- One of three sliding supports that carry the turning part of a hand-moved telescope on its fixed ground board.
- Datum: the board's top face. The board is 15 mm MDF and may be recessed to suit, up to 3 mm deep.
- Above runs a smooth, hard laminate ring, 414 mm inside and 470 mm outside diameter. Its face is 2 mm above the datum. The support's centre is 221 mm from the turning axis.
- The turning part weighs about 22 kg, so each support carries about 72 N.
- Motion is slow, by hand, in both directions and without a stop. It must start without a jerk and run without grease.
- Outdoors, with dew and dust, from -10 to 35 °C.
- It must not shift sideways, and must be replaceable.
- 9,000 a year.

Starting without a jerk, and dry, points to PTFE on the laminate. I make the pad a 25 mm disc, which stays 1.5 mm inside both edges of the 28 mm wide track. It is 4 mm thick: 2 mm sits in a round recess that takes the sideways drag, and 2 mm stands proud.

PTFE glues badly, so one 3 mm countersunk wood screw holds it. The countersink opens to 8 mm at the face, which puts the 6 mm screw head 1 mm below it. The pad can therefore wear by 1 mm before steel touches the laminate. The face that is left is about 440 mm², so 72 N gives 0.16 MPa, a light load for PTFE.

The disc is faced, drilled, countersunk and parted off from rod, with no tooling of its own.

The model, in CadQuery:

```python
"""Pad. z = 0 is its underside, on the floor of the recess, 2 mm below the board's top face; z points up to the laminate."""

import cadquery as cq

PAD_D = 25
PAD_T = 4
PAD_SINK = 1

result = (
    cq.Workplane("XY")
    .circle(PAD_D / 2)
    .extrude(PAD_T)
    .faces(">Z")
    .workplane()
    .cskHole(3.2, 6 + 2 * PAD_SINK, 90)
)
```
